While a blade is changed, a fingertip pushes this pin into the hub to stop it turning; let go, it must spring clear.

Depths run from the outer face of a 10 mm aluminium wall. The hole there is 8.5 mm in diameter to a depth of 8.8 mm, then 5.1 mm through the remaining 1.2 mm. A conical dish round its mouth, 15 mm wide and 2.15 mm deep at the hole's edge, lets the fingertip follow the button in. The hub's back is at 15.25 mm and has three 5.5 mm holes, 35 mm from its axis. The return spring is 7.8 mm outside and 6.9 mm inside, 6 mm long at rest and 3 mm when pressed. Nothing may stand proud of the wall's outer face.

Loosening a clamp screw takes up to 6 Nm, which puts 170 N sideways on the pin. Paper dust gets in, and nobody will oil it. Build quantity is 400 a year.

A pin that lives dry in dust should not rust, so it is turned from 303 stainless bar, in one piece with its button.

The 8.4 mm button runs in the large hole and the 5 mm shank in the small one, so the pin is guided at two places. The button is 2.5 mm thick, and at rest its face lies 0.25 mm below the wall's. Behind it a 6.4 mm shoulder centres the spring and lands on the hole's floor after 3.05 mm. The button's face is then 3.3 mm deep, 1.15 mm below the hole's edge; a fingertip of 8 mm radius reaches 1.2 mm into an 8.5 mm hole even before it gives.

Overall length is 14 mm. At rest the tip stays 1 mm clear of the hub; pressed, it enters by 2.05 mm. A groove just inside the wall takes a 4 mm E-clip, which stops the spring from pushing the pin out. The clip is 0.7 mm thick and the groove 0.75 mm wide, so the spring takes up 0.05 mm of play and would hold a 2.8 mm button that much proud of the wall, which is not allowed. That is why the button's outer face is cut back by 0.3 mm.

Pressed, the 170 N acts 6.3 mm from the wall: 1,070 / 12.3 = 87 MPa in the full shank. In the 4 mm groove it is 3.3 mm away, which gives 89 MPa.

CAD program (CadQuery, mm):

```python
"""Lock pin."""

import cadquery as cq


def groove(r, root, z, width):
    return [(r, z - width / 2), (root, z - width / 2), (root, z + width / 2), (r, z + width / 2)]


WALL_T = 10
PIN_TRAVEL = 3
BUTTON_T = 2.8
PIN_SPRING = dict(wire=0.45, outer=7.8, active_coils=2, free_length=9.5, fitted_length=6)
PIN_FLOOR = BUTTON_T + PIN_SPRING["fitted_length"]
BUTTON_R, PIN_R, PIN_L = 4.2, 2.5, 14.3  # guided at both button and shank
FACE_Z = 0.3  # keeps the button below the wall's face, from which BUTTON_T and PIN_L count, when the spring takes up the clip's play
CLIP_GROOVE = groove(PIN_R, 2, WALL_T + 0.75 / 2, 0.75)
LOCK_PIN_PROFILE = [(0, FACE_Z), (BUTTON_R - 0.4, FACE_Z), (BUTTON_R, FACE_Z + 0.4), (BUTTON_R, BUTTON_T), (3.2, BUTTON_T), (3.2, PIN_FLOOR - PIN_TRAVEL),
                    (PIN_R, PIN_FLOOR - PIN_TRAVEL), *CLIP_GROOVE, (PIN_R, PIN_L - 0.5), (PIN_R - 0.5, PIN_L), (0, PIN_L)]

result = cq.Workplane("XZ").polyline(LOCK_PIN_PROFILE).close().revolve(360, (0, 0, 0), (0, 1, 0))
```
